The front axle of our garden cart hangs from a hoop that is screwed to the frame along one line, so it could rock forwards and backwards. Design the brace that stops this.

Datum: the axis of the tongue's pivot pin, x forward, with z = 0 lying 0.5 mm above the tongue's top face.
- Lower end: held fast to the pin, whose shank is 15.875 mm. The pin has a 26 mm collar with its underside at z = 4. The tongue swings 40° each way just below.
- Upper end: two M8 bolts through the underside of a flange 2.5 mm thick on a cross member. The flange leans 36.7° off the vertical, its top to the rear. On its underside the bolt centres are at x = -85, y = ±10, z = 98.

Towing pulls on the brace with 790 N; a kerb pushes it with 2,030 N. Expect rain and mud. Yearly need: 100,000.

The gap between collar and tongue leaves room for a flat plate 4 mm thick, so I make the whole brace from 4 mm S235, 42 mm wide. Its round eye leaves 8 mm outside the 26 mm collar for the weld, and a 16.5 mm hole passes the pin.

There is a single bend, 16 mm behind the axis, just outside the collar. From there the arm runs straight up, in line with the flange, so the load passes along it and not across it. The kerb load gives 2,030/(42 × 4) = 12 MPa, and 21 MPa across the two 9 mm bolt holes. Bending at the collar and at the lapped joint comes on top; I estimate that the arm yields at about 5,900 N, which is still to be tested. Over a length of about 140 mm the arm would buckle only at about 24 kN.

A progressive die blanks, pierces and bends it. It is tumbled, then coated after welding.

The part in FreeCAD (millimetres):

```python
"""Support arm. From the underside of its eye, straight up to lie under the cross member's flange."""

import FreeCAD as App
import Part
from FreeCAD import Vector
from math import asin, atan2, cos, degrees, hypot, radians, sin, tan

TYRE_D = 254
AXLE_Z = TYRE_D / 2
FLOOR_Z = 290
PLAY = 0.5
BOLT_HOLE = 9
PIN_HOLE = 16.5
SHEET, FLAT, PLATE = 2.5, 3, 4  # strip thicknesses; bends have one thickness of inside radius
MIDDLE_X = -129
CHANNEL_X = 33
SUPPORT_BOLT_Y, SUPPORT_BOLT_DROP = 10, 20
BLOCK_H = 32
ARM_Z = AXLE_Z + BLOCK_H / 2
CROSS_PLATE_Z = ARM_Z + PLATE + 3  # on an M16 thrust washer
KINGPIN_Z = CROSS_PLATE_Z + FLAT
TONGUE_H = 20
TONGUE_Z = KINGPIN_Z + PLAY + TONGUE_H / 2
SUPPORT_Z = TONGUE_Z + TONGUE_H / 2 + PLAY
SUPPORT_W, SUPPORT_KNEE, SUPPORT_END = 42, 16, 11
SUPPORT_RUN, SUPPORT_RISE = -SUPPORT_KNEE - MIDDLE_X - CHANNEL_X, FLOOR_Z - SHEET / 2 - SUPPORT_Z - PLATE / 2
SUPPORT_LEAN = degrees(atan2(SUPPORT_RUN, SUPPORT_RISE) + asin((SHEET + PLATE) / 2 / hypot(SUPPORT_RUN, SUPPORT_RISE)))  # straight from the arm's bend to the cross member's flange
SIDES = (1, -1)  # left, right


def flange_plane(x, t, lean):
    """The middle of a flange that hangs from a member's top and leans forward: from the bend's corner, with y up the flange."""
    a = radians(lean)
    return App.Placement(
        Vector(x, 0, -t / 2),
        App.Rotation(Vector(0, 1, 0), Vector(-sin(a), 0, cos(a)), Vector(cos(a), 0, sin(a))),
    )


def edge_at(shape, point):
    """The edge whose middle is nearest to the point."""
    return min(shape.Edges, key=lambda edge: edge.CenterOfMass.distanceToPoint(point))


CHANNEL_FRONT = flange_plane(CHANNEL_X, SHEET, SUPPORT_LEAN)
SUPPORT_FACE = (
    App.Placement(Vector(MIDDLE_X, 0, FLOOR_Z), App.Rotation())
    * CHANNEL_FRONT
    * App.Placement(Vector(0, -SUPPORT_BOLT_DROP, SHEET / 2), App.Rotation())
)
SUPPORT_BOLTS = [Vector(s * SUPPORT_BOLT_Y, 0, 0) for s in SIDES]

here = App.Placement(Vector(0, 0, -SUPPORT_Z), App.Rotation())
face = here * SUPPORT_FACE
end_front = face.multVec(Vector(0, SUPPORT_END, -SHEET))
end_back = face.multVec(Vector(0, SUPPORT_END, -SHEET - PLATE))
miter = PLATE / 2 * tan(radians(90 - SUPPORT_LEAN) / 2)  # from the middle line's corner to those of the strip's faces
inside_x, outside_x = -SUPPORT_KNEE + miter, -SUPPORT_KNEE - miter

outline = Part.makePolygon([
    Vector(0, 0, 0),
    Vector(outside_x, 0, 0),
    end_back,
    end_front,
    Vector(inside_x, 0, PLATE),
    Vector(0, 0, PLATE),
    Vector(0, 0, 0),
])
arm = Part.Face(outline).translated(Vector(0, -SUPPORT_W / 2, 0)).extrude(Vector(0, SUPPORT_W, 0))
arm = arm.makeFillet(PLATE, [edge_at(arm, Vector(inside_x, 0, PLATE))])
arm = arm.makeFillet(2 * PLATE, [edge_at(arm, Vector(outside_x, 0, 0))])
end_middle = (end_front + end_back) * 0.5
arm = arm.makeFillet(FLAT, [edge_at(arm, end_middle + Vector(0, s * SUPPORT_W / 2, 0)) for s in SIDES])

eye = Part.makeCylinder(SUPPORT_W / 2, PLATE, Vector(0, 0, 0), Vector(0, 0, 1), 180)
eye = eye.rotated(Vector(0, 0, 0), Vector(0, 0, 1), -90)
pin_hole = Part.makeCylinder(PIN_HOLE / 2, PLATE)
inward = face.Rotation.multVec(Vector(0, 0, -1))
bolt_holes = [Part.makeCylinder(BOLT_HOLE / 2, 2 * PLATE, face.multVec(p), inward) for p in SUPPORT_BOLTS]

result = arm.fuse(eye).cut([pin_hole] + bolt_holes).removeSplitter()
Part.show(result)
```
